At each end of a rocking shaft, a stub has to be removable from the main tube. Design the tube's half of that joint.

The tube is mild steel, 101.6 outside and 4.76 thick, cut square. The stub's own flange is 152.4 in diameter and 12.7 thick, with four clearance holes for M12 × 25 bolts on a radius of 62. From its face a spigot of 49.94 projects 11.3 and has to centre the joint. The bearing sits 65 from the joint face and loads the stub with up to 10 kN across the axis. A radius of 85 is free, but an arm's hub of 132 diameter stands on the tube 24 behind its end, which leaves little room for a spanner. We need 120 a year; the assembly is painted.

It is a disc welded to the tube's end: S235, laser-cut to 152.4 like its mate, 12.7 thick.

The centre is bored to 50, with a lead-in of 0.6 on each side. The spigot takes the 10 kN across the joint, and its 11.3 fits inside the plate.

The bolts take the moment: 10 kN × 65 mm = 650 N·m. The far pair acts about 120 from the disc's edge, so each sees some 2.7 kN, little for an M12.

The holes are tapped, so no nuts are needed. On a radius of 62 they run 5 outside the tube, which leaves room for the weld. A 25 bolt through the 12.7 mate enters 12.3 and ends just inside the back face, clear of that weld. Bore and threads are cut after welding, so that heat cannot distort them. Both are masked for painting, and so is the joint face: the spigot has only 0.06 of play in the bore, which one coat would fill, and paint under the bolted faces would let the bolts slacken.

The part in build123d (millimetres):

```python
"""Tube flange."""

import math
from build123d import *

SLAB = 12.7
LEAD_IN = 0.6
DISC_D = 152.4
DISC_BOLT_R = 62
STUB_D = 50
Z = Vector(0, 0, 1)
ON_FLOOR = (Align.CENTER, Align.CENTER, Align.MIN)


def bosses(starts, way, d, length, mode=Mode.ADD):
    with Locations([Plane(start, z_dir=way) for start in starts]):
        Cylinder(d / 2, length, align=ON_FLOOR, mode=mode)


def holes(starts, way, d, length):
    if starts:
        bosses(starts, way, d, length, Mode.SUBTRACT)


def turned(points):
    """A half section of (radius, z) points, revolved about z."""
    with BuildPart() as piece:
        with BuildSketch(Plane.XZ):
            with BuildLine():
                Polyline(points, close=True)
            make_face()
        revolve(axis=Axis.Z)
    return piece.part


def flank(r, z0, z1, edge):
    """A cylinder's line, chamfered at both ends: toward the axis, or with a negative edge away from it."""
    return [(r - edge, z0), (r, z0 + abs(edge)), (r, z1 - abs(edge)), (r - edge, z1)] if edge else [(r, z0), (r, z1)]


def seat(centre, d, length):
    """A reamed or bored hole along z, with a lead-in at each end."""
    with Locations(centre):
        add(turned([(0, 0), *flank(d / 2, 0, length, -LEAD_IN), (0, length)]), mode=Mode.SUBTRACT)


def flat(shape, t, *drilled, seats=()):
    """A plate on z = 0; drilled: (diameter, centres); seats: (diameter, centre)."""
    with BuildPart() as piece:
        extrude(shape, amount=t, dir=Z)
        for d, centres in drilled:
            holes([(x, y, 0) for x, y in centres], Z, d, t)
        for d, centre in seats:
            seat(centre, d, t)
    return piece.part


def disc(d):
    with BuildSketch() as sketch:
        Circle(d / 2)
    return sketch.sketch


def round_about(radius, count, start=45):
    return [(radius * math.cos(math.radians(start + 360 * k / count)), radius * math.sin(math.radians(start + 360 * k / count))) for k in range(count)]


DISC_BOLTS = round_about(DISC_BOLT_R, 4)

result = flat(disc(DISC_D), SLAB, (12, DISC_BOLTS), seats=[(STUB_D, (0, 0))])
```
